Between spindle and grinding wheel sits a mount that turns at up to 6000 rpm in water and silicon slurry, passes on up to 20 Nm, and feeds water to the wheel; two a machine, 80 a year. Heights count up from the wheel's cutting face: the shaft, 69.96 mm in diameter, ends at 46 mm with an 8 mm water bore and six M8 threads on 46 mm, and the standing spindle nose, 180 mm across, begins at 56 mm. The wheel's ring, 1.4 kg with its diamond, has its back at 27 mm, a 180 mm bore, six M8 threads on 215 mm, and a cone from 7 to 20 mm that wants the water; grinding pushes it up with 300 N at 123 mm radius, and with worn teeth the chuck comes up to 8 mm.

At 6000 rpm everything depends on running true. The mount is turned from stainless steel 304, which does not rust in the water; its seats are ground and the whole is balanced. The recess for the shaft is 69.97 mm, so it has 0.01 mm of play.

The wheel's pilot is 179.96 mm. A wheel lying 0.02 mm off centre pulls with 1.4 × 628² × 0.00002 = 11 N, so twelve M6 holes on 226 mm take set screws that trim the balance after each change. The wheel's screws go in from the back, outside the 180 mm nose, and can be reached with the mount on its shaft.

A boss 72 mm across reaches down to 10 mm, still 2 mm above the chuck at its highest. Six 4 mm jets leave it at 16.5 mm, level with the wheel's cone and between the shaft's screws. An O-ring seals the water at the shaft's end.

CAD program (CadQuery, mm):

```python
"""Wheel mount."""

import cadquery as cq

METRIC = {6: (1, 6.6, 10, 5, 11), 8: (1.25, 9, 13, 6, 15)}
SHAFT_SEAL = (8, 2)
SQUEEZED = 0.8
PILOT_PLAY = 0.02
CLOSE_PLAY = 0.005
AIR_GAP = 0.02
JOURNAL = 70
SHAFT_BORE = 8
WHEEL = 250
WHEEL_BACK, WHEEL_PILOT, MOUNT_Z, MOUNT_BOSS, JET, JET_Z, JET_ANGLES = 27, 180, (10, 22, 50), 72, 4, 16.5, range(30, 360, 60)
SHAFT_Z = 46


def seal_seat(seal):
    """The step at a passage's mouth that takes an O-ring."""
    inside, cord = seal
    return inside + 2 * cord + 1, SQUEEZED * cord


def make_wheel_mount():
    """Water from the shaft leaves by six jets against the wheel's cone. Set screws in the ring of holes trim the balance after each change of wheel."""
    (tip, face, back), pilot, seat = MOUNT_Z, WHEEL_PILOT / 2 - PILOT_PLAY, JOURNAL / 2 - AIR_GAP + CLOSE_PLAY
    boss, rim = MOUNT_BOSS / 2, WHEEL / 2
    part = (
        cq.Workplane("XZ")
        .moveTo(0, tip)
        .lineTo(boss - 1, tip)
        .lineTo(boss, tip + 1)
        .lineTo(boss, face - 1)
        .tangentArcPoint((boss + 1, face), relative=False)
        .lineTo(pilot - 1, face)
        .lineTo(pilot, face + 1)
        .lineTo(pilot, WHEEL_BACK)
        .lineTo(rim - 0.5, WHEEL_BACK)
        .lineTo(rim, WHEEL_BACK + 0.5)
        .lineTo(rim, back - 2)
        .tangentArcPoint((rim - 2, back), relative=False)
        .lineTo(seat + 0.5, back)
        .lineTo(seat, back - 0.5)
        .lineTo(seat, SHAFT_Z)
        .lineTo(0, SHAFT_Z)
        .close()
        .revolve(360, (0, 0), (0, 1))
    )

    seal_d, seal_depth = seal_seat(SHAFT_SEAL)
    part = (
        part.faces(">Z")
        .workplane(offset=SHAFT_Z - back)
        .cboreHole(SHAFT_BORE, seal_d, seal_depth, SHAFT_Z - JET_Z + 2.5)
    )

    jet = cq.Workplane("YZ", origin=(2, 0, JET_Z)).circle(JET / 2).extrude(boss - 2)
    for a in JET_ANGLES:
        part = part.cut(jet.rotate((0, 0, 0), (0, 0, 1), a))

    clearance, head = METRIC[8][1], METRIC[8][4]
    part = (
        part.faces("<Z")
        .workplane()
        .polarArray(46 / 2, 0, 360, 6)
        .cboreHole(clearance, head, SHAFT_Z - 15 - tip, SHAFT_Z - tip)
    )
    part = (
        part.faces(">Z")
        .workplane()
        .polarArray(215 / 2, 0, 360, 6)
        .cboreHole(clearance, head, 10, back - WHEEL_BACK)
    )

    # tapped holes, drilled three pitches deeper than the thread
    pitch = METRIC[6][0]
    return (
        part.faces(">Z")
        .workplane()
        .polarArray(226 / 2, 15, 360, 12)
        .cboreHole(6 - pitch, 6, 12, 12 + 3 * pitch)
    )


result = make_wheel_mount()
```
